- Turns the drive for a robot's wrist bend through 90°, at 1 to 1, and carries a second shaft inside itself.
- Datum: the point where the two gear axes cross; distances run back from it.
- Outer bearings: 60 x 95 x 18, at 82 to 100 and 174 to 192 mm, with spacers between them, clamped by an M60 x 2 nut 11 mm wide.
- Inner bearings: 30 x 47 x 9 at 33 to 42 and 25 x 37 x 7 at 131 to 138, for a shaft 30 mm thick between them. Grease from the front must reach the rear one.
- Drive: a tube with an external spline, module 1, 40 teeth, enters from behind to 179 mm.
- The gear goes in through an 88 mm hole, and through the shim that sets its mesh. The shim lies in front of the first outer bearing and is 86 mm inside.
- 17 N m, 41 at peak; 2,400 rpm.
- Tooth flanks can't be ground here. 4,000 a year.

The shim's 86 mm hole limits the head. Twenty-two teeth of module 3.5 measure 82 mm over the tips and pass with 2 mm all round. At peak the teeth carry 41 / 0.034 = 1.2 kN over a 13 mm face.

Gear and hollow shaft are one piece, turned from 42CrMo4 tube. The steel is tempered before the teeth are milled, so no quench warps flanks that can't be ground.

Behind the head a 67 mm shoulder backs the first bearing. The 60 mm shank takes both outer bearings, and its end is threaded for the nut.

Inside, the front bearing's seat leaves about 3.5 mm of metal under the teeth at their small end, which is the thinnest place. Behind that bearing a relief 41 mm across and 2 mm long lets only the outer ring bear. Grease passes there and along the 34 mm bore to the rear bearing. The broached spline starts behind a chip groove.

The part in CadQuery (millimetres):

```python
"""J5 driving mitre."""

import math
import cadquery as cq

RING_FIT = 0.02  # off the bore that takes a bearing's outer ring: N7. Each bearing is pressed by one ring only
LEAD_IN = 0.5


def polar(radius, angle):
    return radius * math.cos(math.radians(angle)), radius * math.sin(math.radians(angle))


def around(tool, count, first=0):
    """Copies of a solid, evenly turned about the z axis."""
    return cq.Workplane("XY").polarArray(0, first, 360, count).eachpoint(lambda place: tool.moved(place))


def broken(profile):
    """The anticlockwise profile with its square outer corners chamfered."""
    out = []
    for before, here, after in zip(profile[-1:] + profile, profile, profile[1:] + profile[:1]):
        a, b = cq.Vector(*here) - cq.Vector(*before), cq.Vector(*after) - cq.Vector(*here)
        if here[0] and min(a.Length, b.Length) > 2.2 * LEAD_IN and a.normalized().cross(b.normalized()).z > 0.999 and abs(a.x * a.y) < 1e-6:
            start, end = cq.Vector(*here) - a.normalized() * LEAD_IN, cq.Vector(*here) + b.normalized() * LEAD_IN
            out += [(start.x, start.y), (end.x, end.y)]
        else:
            out.append(here)
    return out


J5_MITRE = (3.5, 22, 13)
SPLINES = {"J5": (1, 40)}  # module and teeth, involute; J5's is on the tube that drives this gear
BACKLASH = 0.02  # modules, off each gear's teeth
CARTRIDGE_FRONT = -82
PRESSURE_ANGLE = math.radians(20)


def half_gap(module, teeth, radius):
    """Half the angle between two involute flanks, in degrees."""
    involute = lambda angle: math.tan(angle) - angle
    base = module * teeth / 2 * math.cos(PRESSURE_ANGLE)
    return math.degrees((math.pi / 2 + BACKLASH) / teeth - involute(PRESSURE_ANGLE) + involute(math.acos(min(base / radius, 1))))


def spur_flank(gear, side):
    """Points from root to tip on one side of a gap on +x, in the hub that fits on a gear."""
    module, teeth = gear
    radii = [module * (teeth / 2 + height) for height in (-1.25, -0.85, 0, 1.15)]
    half = lambda radius: (180 + math.degrees(BACKLASH)) / teeth - half_gap(*gear, radius)
    return [polar(radius, side * half(radius)) for radius in radii]


def spline_bore(spline):
    return spline[0] * (spline[1] - 1.6)


def spur_gaps(gear, start, end):
    """The gaps between a hub's teeth, one of them on +x."""
    left, right = (spur_flank(gear, side) for side in (-1, 1))
    gap = (
        cq.Workplane("XY", origin=(0, 0, start))
        .moveTo(*right[0])
        .lineTo(*left[0])
        .lineTo(*left[1])
        .threePointArc(left[2], left[3])
        .lineTo(*right[3])
        .threePointArc(right[2], right[1])
        .close()
        .extrude(end - start)
    )
    return around(gap.val(), gear[1])


def cone_length(mitre):
    return mitre[0] * mitre[1] / math.sqrt(2)


def on_cone(along, above):
    return (along + above) / math.sqrt(2), (along - above) / math.sqrt(2)


def mitre_profile(mitre, outside, inside):
    """A mitre gear's head, with steps (diameter, end) behind it."""
    module, _, face = mitre
    heel = cone_length(mitre)
    toe = heel - face
    head = [on_cone(toe, -1.2 * module * toe / heel - 0.5), on_cone(toe, module * toe / heel), on_cone(heel, module), on_cone(heel, -1.2 * module - 1)]
    side = lambda start, steps: [(d / 2, z) for (d, end), begin in zip(steps, [start, *(end for _, end in steps)]) for z in (begin, end)]
    return broken(head + side(head[-1][1], outside) + side(head[0][1], inside)[::-1])


def mitre_flank(mitre):
    """Root, pitch point and tip of a gap's flank at the heel, as (across, above the pitch cone)."""
    module, teeth, _ = mitre
    heel = cone_length(mitre)
    points = [polar(radius, half_gap(module, teeth * math.sqrt(2), radius)) for radius in (heel - 1.2 * module, heel, heel + 1.15 * module)]
    return [(side, out - heel) for out, side in points]


def mitre_gaps(mitre):
    flank = mitre_flank(mitre)
    sections = []
    for size in (0.55, 1.1):
        left, right = ([(side * across * size, above * size) for across, above in flank] for side in (-1, 1))
        x, z = on_cone(cone_length(mitre) * size, 0)
        sections.append(
            cq.Workplane(cq.Plane(origin=(x, 0, z), xDir=(0, -1, 0), normal=(1, 0, 1)))
            .moveTo(*left[0])
            .threePointArc(left[1], left[2])
            .lineTo(*right[2])
            .threePointArc(right[1], right[0])
            .close()
            .val()
        )
    return around(cq.Solid.makeLoft(sections, True), mitre[1], 180 / mitre[1])


def tip(gear):
    return gear[0] * (gear[1] + 2)


J5_TAIL = 206
J5_SOCKET = 172
CHIP_ROOM = 5
J6_BEARINGS_Z = (33, 131)
J5_DRIVER_BORE = 34
RING_RELIEF = (41, 44)  # diameter and end: the 6906's seat bears on its outer ring only, and lets the grease on to the 6805
J5_DRIVER = mitre_profile(J5_MITRE, [(67, -CARTRIDGE_FRONT), (60, J5_TAIL)],
                          [(47 - RING_FIT, 42), RING_RELIEF, (J5_DRIVER_BORE, J6_BEARINGS_Z[1]), (37 - RING_FIT, 140), (spline_bore(SPLINES["J5"]), J5_TAIL)])


def chip_room(spline, floor):
    """The groove in which a blind spline's broach runs out."""
    return tip(spline) + 1, floor + 1, floor + 1 + CHIP_ROOM


d, start, end = chip_room(SPLINES["J5"], J5_SOCKET)
groove = cq.Workplane("XY", origin=(0, 0, start)).circle(d / 2).extrude(end - start)

gear = (
    cq.Workplane("XZ")
    .polyline(J5_DRIVER)
    .close()
    .revolve(360, (0, 0, 0), (0, 1, 0))
    .cut(mitre_gaps(J5_MITRE))
    .cut(groove)
    .cut(spur_gaps(SPLINES["J5"], end, J5_TAIL))
)

result = gear
```
